Four crossed strips of cloth, each 1 mm thick with a 4.2 mm hole, must be held in the cup of a toy mop. The datum is the seat under the cloth. From there a hole runs 14 mm through a plastic peg: over 5.3 mm wide at first, then narrowing to a 4.3 mm lip, 1 mm long, at the far end. The peg is slit in three and opens while the part goes in; afterwards a stick's 8 mm bore closes round it, with free room beyond the lip. Ribs stand round the seat from a radius of 12 mm. The cloth should be squeezed to 3.6 mm, and a 90 N pull on it must not free it. The mop is used wet. Yearly quantity: 100,000.

The peg does the springing, so this part can be a plain solid pin, which is stronger than a split one. It is a small polypropylene moulding, parted through its axis.

The shank is 4.2 mm thick and passes the 4.3 mm lip. It measures 17.65 mm from head to barb: 14 mm of hole, 3.6 mm of squeezed cloth and 0.05 mm to let the barb snap out. The barb is 5.3 mm across, so it overlaps the lip by 0.5 mm all round, and a 3 mm cone in front of it opens the peg.

The 13 mm head spreads the squeeze over the cloth and stays well inside the ribs. At 90 N the shank carries 90/13.9 = 6.5 MPa. The barb bears on about 6 mm² of lip, once the slits are taken off, which gives 15 MPa. That is the point to test.

The part in CadQuery (millimetres):

```python
"""Mop pin."""

import cadquery as cq

WALL = 2
MOP_DEPTH = 22
PEG_L = 12
PIN_D, PIN_HEAD_D, PIN_BARB_D = 4.2, 13, 5.3
CLOTHS = 4
CLOTH_T = 1
CLOTH_SQUEEZE = 0.4

CLOTH_Z = MOP_DEPTH + WALL
PIN_Z = CLOTH_Z + CLOTHS * CLOTH_T - CLOTH_SQUEEZE

# It holds the cloths in the cup, and its origin lies under the head
shank, barb, length = PIN_D / 2, PIN_BARB_D / 2, PIN_Z - MOP_DEPTH + PEG_L + 0.05
pin = (
    cq.Workplane("XZ")
    .polyline([
        (0, -2.6),
        (PIN_HEAD_D / 2, -1.4),
        (PIN_HEAD_D / 2, -0.1),
        (shank, 0),
        (shank, length),
        (barb, length),
        (barb, length + 0.5),
        (shank - 1, length + 3.5),
        (0, length + 3.5),
    ])
    .close()
    .revolve(360, (0, 0), (0, 1))
)

result = pin
```
